- A line that lifts a finger is knotted into this part, which compresses a spring when the wearer makes a fist.
- It slides in a closed, greased tube of 5.6 mm bore. Datum: the face of the cap that shuts the tube's rear.
- The spring, 5.3 mm outside and 3.9 mm inside, presses it against the cap with 16.7 N.
- The line, 0.5 mm thick, pulls it forward on the axis through the spring.
- After 27 mm of travel it must stop on the end of a nylon tube, 2.5 mm outside and 1.6 mm bore, which lies on the axis 32 mm ahead of the cap. The spring then pushes back with 30.6 N.
- Worst pull on the line: 60 N.
- Life: 10,000 strokes, with no access once the tube is shut.
- Four in a glove, 40 a year.

The stop is 32 mm ahead and the travel 27 mm, so the plunger is 5 mm long: a flange of 1 mm and a stem of 4 mm. I turn it from acetal, which slides well on metal and is kind to the line.

The flange is 5.3 mm across, as wide as the spring, with 0.15 mm to the tube all round. The stem is 3.5 mm thick and centres the coils from inside.

The line passes a 0.7 mm hole, and its stopper knot lies in a pocket 2 mm wide and 3 mm deep, so it never touches the cap. At 60 N the knot presses on π/4 × (2² − 0.7²) = 2.8 mm², about 22 MPa, which acetal bears for a short overload.

At the end of travel the spring carries 30.6 N and the nylon tube the other 29.4 N, on 2.9 mm²: 10 MPa. The stem's end is 2.9 mm wide inside its chamfer, so it covers the whole end of the tube.

The model, in build123d:

```python
"""Spring plunger. Its flange seats the spring, its stem lies inside the coils, and the line's stopper knot lies in its pocket.

The origin is on the axis, in the flange's face under the spring; the line pulls toward -x. At rest the cap's face is at x = 1.
"""

from build123d import *

SPRING_D = 5.3
CHAMFER = 0.3
PLUNGER_FLANGE, PLUNGER_STEM, PLUNGER_STEM_D, LINE_HOLE, KNOT_HOLE, KNOT_DEPTH = 1, 4, 3.5, 0.7, 2, 3


def turned(profile):
    """A body of revolution about x, from (x, diameter) corners."""
    with BuildPart() as body:
        with BuildSketch():
            Polygon(*[(x, d / 2) for x, d in profile], align=None)
        revolve(axis=Axis.X)
    return body.part


floor = PLUNGER_FLANGE - KNOT_DEPTH

result = turned([(-PLUNGER_STEM, LINE_HOLE), (-PLUNGER_STEM, PLUNGER_STEM_D - 2 * CHAMFER), (CHAMFER - PLUNGER_STEM, PLUNGER_STEM_D), (0, PLUNGER_STEM_D),
               (0, SPRING_D), (PLUNGER_FLANGE, SPRING_D), (PLUNGER_FLANGE, KNOT_HOLE), (floor, KNOT_HOLE), (floor, LINE_HOLE)])
```
